- Joins one arm of the machine's front table to the vertical front plate. Two per machine, 80 a year.
- Datums: the front plate's face, the arm's underside and the arm's centreline.
- Arm: 65 mm wide. It lies on the bracket's top edge and starts at the front plate's face.
- Rib: 8 mm thick, standing under the arm and against the bracket's front. It is 66 mm high there, and its middle is 22 mm beside the centreline.
- Front plate: two M10 threads on the centreline, 38 and 73 mm below the arm's underside. The screws' heads are 16 mm across.
- Load: 250 N down on the arm, 657 mm from the front plate, so 164 N m.
- The table arrives as one welded frame with both brackets, and has to fit four threads.
- Dry indoor hall.

A table load of 164 N m tries to tip the bracket about its lower edge, and the two M10 screws hold it back. I make it from 65 × 10 mm S235 flat bar, sawn to 90 mm and drilled. It welds well to arm and rib.

The length puts the lower edge 17 mm below the lower screw and 52 mm below the upper one. The upper screw then takes 164,000 × 52 / (52² + 17²) = 2.85 kN, which is little for an M10.

The bar is as wide as the arm, so their edges line up. The rib's outer face is 26 mm from the centreline, which leaves 6.5 mm of bracket beside it for a weld. On the other side there are 10 mm between rib and screw head.

The holes are 11 mm. That play lets a frame that welding has drawn slightly still find all four threads.

The part in build123d (millimetres):

```python
"""Table bracket."""

from functools import cache
from build123d import *

def both(size):
    return -size, size


CLEAR = {3: 3.4, 4: 4.5, 5: 5.5, 6: 6.6, 8: 9, 10: 11, 12: 13.5, 16: 17.5}
TABLE_Z = 890
ARM_BAR = (65, 10)
BRACKET_H = 90
BRACKET_ZS = (807, 842)
ORIGIN = [(0, 0)]
CUT = Mode.SUBTRACT


def block(xs, ys, zs, mode=Mode.ADD):
    with Locations((min(xs), min(ys), min(zs))):
        Box(*(abs(b - a) for a, b in (xs, ys, zs)), align=Align.MIN, mode=mode)


def disc(d, z0, z1, at=ORIGIN, on=Plane.XY, mode=Mode.ADD):
    with Locations(*[on.location * Pos(u, v, (z0 + z1) / 2) for u, v in at]):
        Cylinder(d / 2, abs(z1 - z0), mode=mode)


def bore(d, z0, z1, at=ORIGIN, on=Plane.XY):
    disc(d, z0, z1, at, on, CUT)


@cache
def make_table_bracket():
    with BuildPart() as bracket:
        width, t = ARM_BAR
        block(both(width / 2), (-BRACKET_H, 0), (0, t))
        bore(CLEAR[10], 0, t, [(0, z - TABLE_Z + t) for z in BRACKET_ZS])
    return bracket.part


result = make_table_bracket()
```
